A lifting platform on a warehouse robot is kept upright by vertical guide rods that slide in towers on the chassis. This part is the bearing between one rod and its tower.

- Rod: hardened and ground, 20 mm h6, moving 60 mm up and down at about 16 mm/s
- Tower seat, measured up from its shoulder: bore 32 mm, 42 mm to the underside of a DIN 472 circlip; the hole below the shoulder is 22 mm
- Side force up to 900 N
- The laden chassis bends, so the rod leans up to 13 mrad in its tower and must not bind
- Total side play of the rod in the tower: at most 0.5 mm
- No lubrication; indoor dust, 0 to 40 °C
- 900 a year

The rod's lean decides the shape. A plain bore over the full length with 0.25 mm of play would pass only 0.25 / 41.7 = 6 mrad. So the bush bears on a land just 16 mm long in its middle, bored 20.25: 0.25 / 16 = 15.6 mrad. From the land the bore flares to 21.5 at both ends.

Acetal runs dry on ground steel. At 900 N and with the rod upright, the land sees 900 / (20 × 16) = 2.8 MPa, which is modest at this slow speed. A leaning rod bears on only one end of the land. At 13 mrad the 5.8 mm wall gives there by roughly 0.05 mm, so with a modulus of 2800 MPa the peak is about 2800 × 0.05 / 5.8 = 24 MPa. That is below acetal's yield of some 65 MPa, but the land's ends will wear first.

The outside is 31.9 mm and the length 41.7. That leaves 0.1 and 0.3 mm in the seat for the plastic to grow when warm. Total side play is then 0.35 mm.

It is turned from bar: outside and land in one chucking, so that they are concentric, then parted off before the second flare. Both ends are alike, with 0.5 mm outer chamfers, so it can't be fitted upside down.

The part in CadQuery (millimetres):

```python
"""Linear bush. Runs dry, either way up. Its bore flares to both ends, so that the guide rod can lean in it as the laden chassis bends."""

import cadquery as cq

GUIDE_D = 20
LINEAR_D = 32
LINEAR_L = 42
LINEAR_FIT, LINEAR_BUSH_L, LINEAR_EDGE = LINEAR_D - 0.1, LINEAR_L - 0.3, 0.5  # room for the acetal to grow when warm
LINEAR_BORE, LINEAR_LAND, LINEAR_MOUTH = GUIDE_D + 0.25, 16, GUIDE_D + 1.5  # each bush bears only on a land in its middle

flare = (LINEAR_BUSH_L - LINEAR_LAND) / 2
half = [(LINEAR_BORE, flare), (LINEAR_MOUTH, 0), (LINEAR_FIT - 2 * LINEAR_EDGE, 0), (LINEAR_FIT, LINEAR_EDGE)]
profile = half + [(d, LINEAR_BUSH_L - z) for d, z in half[::-1]]

result = (
    cq.Workplane("XZ")
    .polyline([(d / 2, h) for d, h in profile])
    .close()
    .revolve(360, (0, 0, 0), (0, 1, 0))
)
```
